Grip decides how hard a 500 g sumo robot can push, and this part provides it on a hard, flat, indoor ring. It sits on an aluminium hub: a knurled seat 21.4 mm in diameter and 20.4 mm long, between flanges of 23 mm diameter. A 2.6 mm radial hole in the hub, 18.2 mm from the inner flange's face, must stay reachable for a hex key. The chassis passes 14.2 mm from the axle. Toward the robot's middle that wall turns, through an inside corner of 3.2 mm radius, into a flank 1.5 mm from the seat's inner end. The wheel turns at 400 rpm and should give at least 0.5 m/s. In use the part passes on 2.5 N at the floor, but a jammed motor can put 0.38 N m into it. Each robot has two, which makes 600 a year.

Silicone is soft and grips a smooth floor well. I cure it straight onto the primed, knurled seat, because a stretched sleeve could creep round when the motor jams. Over the bonded area of π x 21.4 x 20.4 = 1,370 mm², the jam's 0.38 N m is only 0.026 MPa of shear. The cost is that tyre and hub are replaced together.

The outside diameter is 26.5 mm. That gives 400/60 x π x 26.5 = 555 mm/s, leaves 0.95 mm to the chassis's wall and 0.69 mm between its inside corner and the tyre's rounded edge, and keeps the tread 1.75 mm proud of the flanges, so that metal doesn't touch the ring. The rubber is 2.55 mm thick and fills the whole seat.

The outer edges are rounded to 0.8 mm. A side pin in the mould forms the 2.6 mm hole for the key, on one side only.

The model, in build123d:

```python
"""Tyre."""

from build123d import *

TYRE_D, TYRE_EDGE = 26.5, 0.8
HUB_L = 22
HUB_D = 21.4
FLANGE_T = 0.8
SET_Z = 19
SET_RELIEF_D = 2.6
TYRE_W = HUB_L - 2 * FLANGE_T
UP = (Align.CENTER, Align.CENTER, Align.MIN)

with BuildPart() as tyre:
    with BuildSketch():
        Circle(TYRE_D / 2)
        Circle(HUB_D / 2, mode=Mode.SUBTRACT)
    extrude(amount=TYRE_W)
    fillet(tyre.edges().filter_by(GeomType.CIRCLE).sort_by(SortBy.RADIUS)[-2:], TYRE_EDGE)
    with Locations(Location((0, 0, SET_Z - FLANGE_T), (0, 90, 0))):
        Cylinder(SET_RELIEF_D / 2, TYRE_D, align=UP, mode=Mode.SUBTRACT)

result = tyre.part
```
